Two motor controllers of a bomb disposal robot need a mounting inside the hull, below the turret. The datum is the turret axis; x runs to the tail and y to the right.

- Four ledges with M6 fixings, level with each other, at x = -140 and 59, y = ±196.2.
- Travel controller: 150 × 180 mm, 1.4 kg, centred at (-62, 85), four M5 threads underneath at ±67, ±82 from its centre.
- Arm controller: 100 × 120 mm, 0.5 kg, centred at (-62, -110), M5 threads at ±42, ±52.
- Two cable bundles pass at x = -120, along y = -37 and -19, and must be held.
- Cable lanes 25 mm wide stay open along the hull walls, which are at y = ±235.
- Shocks of 5 g. The controllers shed heat through fins on top and through their bases.
- Lifts out complete with both controllers.

Heat and easy removal both point to one flat aluminium sheet. It spreads the controllers' heat, and once the turret's deck and the four shelf screws are out it lifts off the ledges with everything on it.

I laser-cut it from 3.04 mm 5052, 217 × 414 mm, with no bends. The width leaves 28 mm to each wall for the cable lanes. In a 5 g shock the 1.9 kg of controllers weighs 93 N. Placed at the middle of the 392 mm span, that bends the sheet to 27 MPa, far below its yield, so flanges would add work for nothing.

The controllers are screwed from below through 5.5 mm holes, and the ledge holes are 6.6 mm. Three slots of 7 × 4 mm lie beside and between the two cable lanes. The metal between neighbouring slots makes a bridge for a cable tie, so no clips are needed.

The model, in build123d:

```python
"""Drive shelf."""

from types import SimpleNamespace as Sizes
from build123d import *

MEDIUM = 4.76
ALU_SHEET = 3.04
CLEAR = {3: 3.4, 4: 4.5, 5: 5.5, 6: 6.6, 8: 9, 10: 11, 12: 13.5}
HULL_W = 480
INSIDE_W = HULL_W - 2 * MEDIUM
LEDGE_HOLE = 39
LEDGE_Y = INSIDE_W / 2 - LEDGE_HOLE
SHELF_LEDGES = (-140, 59)
TRAY_W = 414
SHELF_TIE_X = -120
SHELF_TIE_Y = (-37, -19)
TIE_SLOT = (7, 4)
SHELF_FROM = -147
SHELF_TO = 70
TRAVEL_DRIVE = Sizes(at=(-62, 85), size=(150, 180, 32))
ARM_DRIVE = Sizes(at=(-62, -110), size=(100, 120, 32))


def corner_holes(size, edge=8):
    return [(i * (size[0] / 2 - edge), j * (size[1] / 2 - edge)) for i in (-1, 1) for j in (-1, 1)]


def holes(points, d, plane=Plane.XY, reach=40):
    """Through holes on both sides of a plane."""
    with Locations(*[plane.location * Pos(*p) for p in points]):
        Cylinder(d / 2, 2 * reach, mode=Mode.SUBTRACT)


def facing(x=0, y=0, z=0, way=(0, 0, 1), x_dir=None):
    return Plane((x, y, z), x_dir or ((0, 1, 0) if way[0] else (1, 0, 0)), way)


def window(centre, length, width, plane=Plane.XY, radius=12, reach=20):
    with BuildSketch(plane) as opening:
        with Locations(centre):
            RectangleRounded(length, width, radius)
    extrude(opening.sketch, reach, both=True, mode=Mode.SUBTRACT)


def tie_slots(x, lanes, plane):
    """A slot on each side of a lane makes a bridge for a cable tie."""
    for y in {lane + s * 9 for lane in lanes for s in (-1, 1)}:
        window((x, y), *TIE_SLOT, plane, radius=1.8)


TRAVEL_DRIVE.studs = [(-61, 27), (-61, -27), (61, -65), (61, -29), (61, 29), (61, 65)]  # supply, left and right motor
TRAVEL_DRIVE.sockets = {"CAN": ("Micro-Fit 2x2", facing(-75, -65, 16, (-1, 0, 0))), "left": ("Micro-Fit 2x3", facing(62, -90, 16, (0, -1, 0))),
                        "right": ("Micro-Fit 2x3", facing(75, 48, 16, (1, 0, 0)))}
ARM_DRIVE.studs = [(-36, 18), (-36, -18)]
ARM_DRIVE.sockets = {"CAN": ("Micro-Fit 2x2", facing(-50, 14, 16, (-1, 0, 0))), "turret": ("XT60", facing(-50, 50, 20, (-1, 0, 0))),
                     "encoder": ("Micro-Fit 2x3", facing(-50, 32, 16, (-1, 0, 0))), "roll": ("Mini-Fit 2x2", facing(34, -10, 32))}

with BuildPart() as shelf:
    with BuildSketch():
        with Locations(((SHELF_FROM + SHELF_TO) / 2, 0)):
            RectangleRounded(SHELF_TO - SHELF_FROM, TRAY_W, 5)
    extrude(amount=ALU_SHEET)
    holes([(x, s * LEDGE_Y) for x in SHELF_LEDGES for s in (-1, 1)], CLEAR[6])
    for drive in (TRAVEL_DRIVE, ARM_DRIVE):
        holes(corner_holes(drive.size), CLEAR[5], facing(*drive.at))
    tie_slots(SHELF_TIE_X, SHELF_TIE_Y, Plane.XY)

result = shelf.part
```
